At the lower end of a plastic extruder's screw, the melt has to flow together smoothly from a ring-shaped channel into a round one. The screw ends in a flat face of 27.5 mm diameter with an M10 thread 19 mm deep; the same thread takes a puller at service, so this end piece must come out with a spanner. Around it is a 31.75 mm bore, which from 10 mm below the screw's face narrows to 22 mm at 26 mm below. Melt reaches 300 °C and 350 bar, and drags at the piece with about 1 N m as the screw turns. Thirty a year.

A cone does the merging. It starts flush with the screw's 27.5 mm face and tapers to 12 mm over a length of 22 mm. The gap to the wall grows from 2.1 mm to about 6 mm, so the melt never meets a step that narrows its way.

42CrMo4 suits both heat and load. At 350 bar the melt presses with about 21 kN, roughly 40 MPa on the joint face.

The M10 stud is 16 mm long, shorter than its hole, so the face seats first. A 7.8 mm undercut lets the thread run out. Tightened with 30 N m, the undercut carries about 15 kN, or 310 MPa, and the melt's 1 N m can't loosen it.

It is turned from both ends. Two flats, 13 mm apart, are milled on the thin half of the cone for a spanner. Hard chrome gives the melt a smooth surface.

CAD program (CadQuery, mm):

```python
"""Screw tip. Drawn up with 30 N m; the melt drags at it with about 1."""

import cadquery as cq

SIDES = (-1, 1)
SCREW_D = 31.5
SCREW_ROOTS = (27.5, 21.5)
TIP_D, TIP_L, TIP_FLATS, TIP_THREAD, TIP_STUB_L = 12, 22, (13, 0, 11), 10, 16  # with the tip out, the screw's thread takes a puller


def spanner_flats(af, start, end, across):
    return (
        cq.Workplane("XY", origin=(0, 0, start))
        .pushPoints([(i * (af + across) / 2, 0) for i in SIDES])
        .box(across, across, end - start, centered=(True, True, False))
    )


def turned(*points):
    """(radius, height) all round the section of a turned piece."""
    return cq.Workplane("XZ").polyline(points).close().revolve(360, (0, 0, 0), (0, 1, 0))


TIP_CONE = [(TIP_D / 2, -TIP_L), (SCREW_ROOTS[0] / 2, 0)]
TIP_STUB = [(3.9, 0), (3.9, 3.15), (TIP_THREAD / 2, 3.15), (TIP_THREAD / 2, TIP_STUB_L - 1), (TIP_THREAD / 2 - 1, TIP_STUB_L)]

af, start, end = TIP_FLATS
tip = turned((0, -TIP_L), *TIP_CONE, *TIP_STUB, (0, TIP_STUB_L))
tip = tip.cut(spanner_flats(af, start - TIP_L, end - TIP_L, SCREW_D))

result = tip
```
